Connect a micro servo's output to the arm of a robot's scoop. Measure from the arm's inner face towards the servo, on the output axis.

The servo has a 20-tooth spline, 4.8 mm over the tips and 4.4 mm at the root, 3 mm long. Its end is 2 mm from the arm, and the end takes an M2 screw. The servo's case begins at 5.5 mm.

The arm is 1.5 mm sheet, 11 mm wide. It has a 5 mm hole on the axis and 3.2 mm holes 7 mm to each side, for M3 × 5 screws put in from outside. A screw head on a neighbouring bracket comes to about 11 mm from the axis.

Stall torque is 0.12 N m, and children will force the scoop by hand. 3,000 a year.

Children will push the scoop against the servo, so I want metal teeth on the spline and real threads for the arm. The part is turned from 6061 aluminium bar, then drilled, tapped and broached.

The disc has a radius of 9.5 mm, inside the 11 mm limit, and is 3 mm thick. That gives the M3 screws six turns of thread. At stall each of the two screws carries 0.12 / 0.014 = 8.6 N. Four holes are tapped on the 14 mm circle, of which the arm uses two.

An 8 mm hub takes the total to 5 mm, half a millimetre short of the servo's case. It takes in the whole 3 mm spline with 1.6 mm of wall, and its teeth engage over at most 2.5 mm. The shaft's end seats on a 2 mm web, and the M2 screw clamps through it. A 5 mm groove in front of the web lets the broach run out.

The spline sets the arm in steps of 18 degrees; the rest is trimmed in the servo's signal.

The part in CadQuery (millimetres):

```python
"""Coupling disc. Z = 0 bears on the arm; the hub points to -Z. The spline's tip seats on the web, and the broach runs out in a groove before it."""

from math import cos, radians, sin
import cadquery as cq

EDGE = 0.3
M2_CLEAR = 2.2
SPLINE_D, SPLINE_ROOT, SPLINE_TEETH, SPLINE_L = 4.8, 4.4, 20, 3
DISC_D, DISC_T, DISC_BEVEL, DISC_HUB_D, DISC_H, DISC_FILLET = 19, 3, 0.8, 8, 5, 0.4
RUN_OUT_D, RUN_OUT_W = 5, 0.5
ARM_PITCH = 7


def polar(r, angle):
    return r * cos(radians(angle)), r * sin(radians(angle))


def serration(root_d, tip_d, teeth, turn=0):
    """Corners of a ring of V teeth."""
    return [polar((root_d if k % 2 else tip_d) / 2, turn + 180 * k / teeth) for k in range(2 * teeth)]


def disc_spline():
    """Socket for the 20-tooth, 4.8 spline of a micro servo."""
    return serration(SPLINE_ROOT + 0.04, SPLINE_D + 0.04, SPLINE_TEETH)


r, hub, web = DISC_D / 2, DISC_HUB_D / 2, DISC_H - SPLINE_L
disc = (
    cq.Workplane("XZ")
    .moveTo(M2_CLEAR / 2, 0)
    .lineTo(r - EDGE, 0)
    .lineTo(r, -EDGE)
    .lineTo(r, DISC_BEVEL - DISC_T)
    .lineTo(r - DISC_BEVEL, -DISC_T)
    .lineTo(hub + DISC_FILLET, -DISC_T)
    .tangentArcPoint((hub, -DISC_T - DISC_FILLET), relative=False)
    .lineTo(hub, EDGE - DISC_H)
    .lineTo(hub - EDGE, -DISC_H)
    .lineTo(SPLINE_ROOT / 2 + EDGE, -DISC_H)
    .lineTo(SPLINE_ROOT / 2, EDGE - DISC_H)
    .lineTo(SPLINE_ROOT / 2, -web - RUN_OUT_W)
    .lineTo(RUN_OUT_D / 2, -web - RUN_OUT_W)
    .lineTo(RUN_OUT_D / 2, -web)
    .lineTo(M2_CLEAR / 2, -web)
    .close()
    .revolve(360, (0, 0), (0, 1))
)
socket = cq.Workplane("XY", origin=(0, 0, -DISC_H)).polyline(disc_spline()).close().extrude(SPLINE_L)

result = (
    disc.cut(socket)
    .copyWorkplane(cq.Workplane("XY"))
    .polarArray(ARM_PITCH, 0, 360, 4)
    .hole(3)  # M3
)
```
